- Holds the outer axle bearing of a machinery skate in a side wall, and fixes the axle lengthwise both ways.
- Datum: the wall's outer face, outward positive; radii from the axle, 67.5 mm above the floor.
- Wall: from -10 to 0; it may be bored and tapped.
- Bearing: 80 mm outside diameter, from -24 to +4.
- A wheel's recess, 102 mm across, surrounds the inner end; its floor is at -32.
- A gear 102 mm across turns from +9 outward. Its 48 mm hub reaches in to the bearing.
- A sheet cover lies 52 mm below the axle, and another part's flange begins 62 mm to one side.
- Radial load: 40 kN.
- 600 a year.

Half of the bearing lies inboard of the wall and reaches into the wheel's recess, so the housing is a sleeve that passes through the wall. I turn it from C45. Its 96 mm body clears the recess by 3 mm all round and 1.5 mm at the end, and leaves 8 mm of wall round the bearing.

The bearing goes in from the wheel's side against a 3 mm shoulder, and a circlip in an 83.5 mm groove holds it. Together they fix the axle both ways.

The flange is 7 mm thick, which leaves 2 mm to the gear. Raised screw heads would foul the teeth, so the four M8 are countersunk. A round flange of 136 mm would reach the floor, so it is milled to 102 mm square, which also clears the neighbour at the side.

The model, in build123d:

```python
"""Bearing housing. Z runs outward along the axle from the inner end; the wall's outer face is at Z = 30.5."""

from build123d import *

LEAD = 0.5  # lead-in chamfer
CLEAR = {3: 3.4, 4: 4.5, 5: 5.5, 6: 6.6, 8: 9, 10: 11}  # ISO 273 clearance holes
SINK = {6: 13.6, 8: 18, 10: 22.5}  # countersinks for ISO 10642
PLATE = 10  # load-bearing walls
WALL_X = 223
WALL_OUT = WALL_X + PLATE
WHEEL_W = 90
DISH_DEEP = 20
HUB_L = WHEEL_W - DISH_DEEP
COLLAR_X = 127
COLLAR_W = 4
SLIP = 0.03
DRIVEN_X = COLLAR_X + COLLAR_W
RING_W = 8
BEARING_D, BEARING_W, BEARING_LIP = 80, 28, 72  # sealed spherical roller bearing BS2-2208-2RS, 5 wider than ISO 15 series 22
OUTER_BEARING_X = DRIVEN_X + HUB_L + RING_W
CLIP_SLOT = 2.65
CLIP_GROOVE = 83.5
CLIP_LAND = 6.5
BOSS_D = 96
HOUSING_X = OUTER_BEARING_X - CLIP_LAND
FLANGE_T, FLANGE_D, FLANGE_SQUARE, FLANGE_SCREWS = 7, 136, 102, 80
BASE = (Align.CENTER, Align.CENTER, Align.MIN)


def outline(corners, plane=Plane.XY):
    """A face through corners (x, y); a third number rounds that corner."""
    turning = sum(a[0] * b[1] - b[0] * a[1] for a, b in zip(corners, [*corners[1:], corners[0]]))
    with BuildSketch(plane) as face:
        Polygon(*[c[:2] for c in (corners if turning > 0 else corners[::-1])], align=None)
        for corner in corners:
            if len(corner) == 3:
                fillet(face.vertices().sort_by_distance((*corner[:2], 0))[0], corner[2])
    return face.sketch


def half_section(corners):
    """The (radius, z) section of a round piece."""
    return outline(corners, Plane.XZ)


def grid_of(w, h, about=(0, 0)):
    return [(about[0] + a * w / 2, about[1] + b * h / 2) for a, b in ((1, 1), (-1, 1), (-1, -1), (1, -1))]


HOUSING_L = WALL_OUT + FLANGE_T - HOUSING_X


def housing_section():
    r, rim, neck = (BOSS_D - SLIP) / 2, FLANGE_D / 2, HOUSING_L - FLANGE_T
    seat, groove, lip, clip, shoulder = BEARING_D / 2, CLIP_GROOVE / 2, BEARING_LIP / 2, CLIP_LAND - CLIP_SLOT, CLIP_LAND + BEARING_W
    return half_section([(seat + LEAD, 0), (seat, LEAD), (seat, clip), (groove, clip), (groove, CLIP_LAND), (seat, CLIP_LAND), (seat, shoulder), (lip, shoulder),
                         (lip, HOUSING_L), (rim, HOUSING_L), (rim, neck), (r, neck, 0.4), (r, 1), (r - 1, 0)])


with BuildPart() as housing:
    revolve(housing_section(), Axis.Z)
    Box(FLANGE_SQUARE, FLANGE_SQUARE, HOUSING_L, align=BASE, mode=Mode.INTERSECT)
    with Locations(*[(x, y, HOUSING_L) for x, y in grid_of(FLANGE_SCREWS, FLANGE_SCREWS)]):
        CounterSinkHole(CLEAR[8] / 2, SINK[8] / 2, counter_sink_angle=90)

result = housing.part
```
